We need a stiffener for a gripper head. It lies lengthwise on a 5 mm base plate, and the head hangs by it from two cross beams. Datum: its middle, on the base plate.

- The cross beams lie on top, 105 mm to each side of the middle; their underside is 70 mm above the plate.
- A support block 40 mm wide and 60 mm long stands on top at the middle. A folded sling post presses it down with 3.6 kN.
- M6 screw heads, 10 mm across, stand on the plate 267.5 mm from the middle at both ends and must stay free.
- The ends are closed by 3 mm lids.
- Dusty, oily hall.
- Forty a year.

The 3.6 kN in the middle, between supports 210 mm apart, gives at most 3600 × 0.21 / 4 = 189 N m. A 70 × 40 × 1.5 tube in S235, standing on edge, has a section modulus of about 6 cm³ and sees 32 MPa, even if the plate below gives no help.

Its 70 mm height fills the gap between plate and cross beams, so no packing is needed. The 40 mm width equals that of the support block, so the block's load goes straight down into the upright walls and does not dent the thin top.

The tube is 476 mm long at mid-height, with both ends mitred at 25 degrees. The longer lower edge ends 254 mm from the middle. With its lid on, it still leaves about 6 mm to the screw heads. It is sawn, welded on and coated with the gripper frame.

CAD program (build123d, mm):

```python
"""Side beam, drawn along z with its upper side toward +x. z = 0 is one end at mid-height; the brief's datum lies at x = -35, y = 0, z = 238."""

import math
from functools import cache
from build123d import *

SIDE_H, SIDE_W, SIDE_WALL, SIDE_L, SIDE_MITRE = 70, 40, 1.5, 476, 25


def tube(w, h, wall, length, start=0, end=0):
    """A hollow section along z, w along x, with mitres at its ends."""
    with BuildPart() as part:
        with BuildSketch(Plane.XY.offset(-w)):
            RectangleRounded(w, h, 2 * wall)
            RectangleRounded(w - 2 * wall, h - 2 * wall, wall, mode=Mode.SUBTRACT)
        extrude(amount=length + 2 * w)
        for z, mitre, keep in ((0, start, Keep.TOP), (length, end, Keep.BOTTOM)):
            split(bisect_by=Plane((0, 0, z), z_dir=(-math.tan(math.radians(mitre)), 0, 1)), keep=keep)
    return part.part


@cache
def make_side_beam():
    return tube(SIDE_H, SIDE_W, SIDE_WALL, SIDE_L, SIDE_MITRE, -SIDE_MITRE)


result = make_side_beam()
```
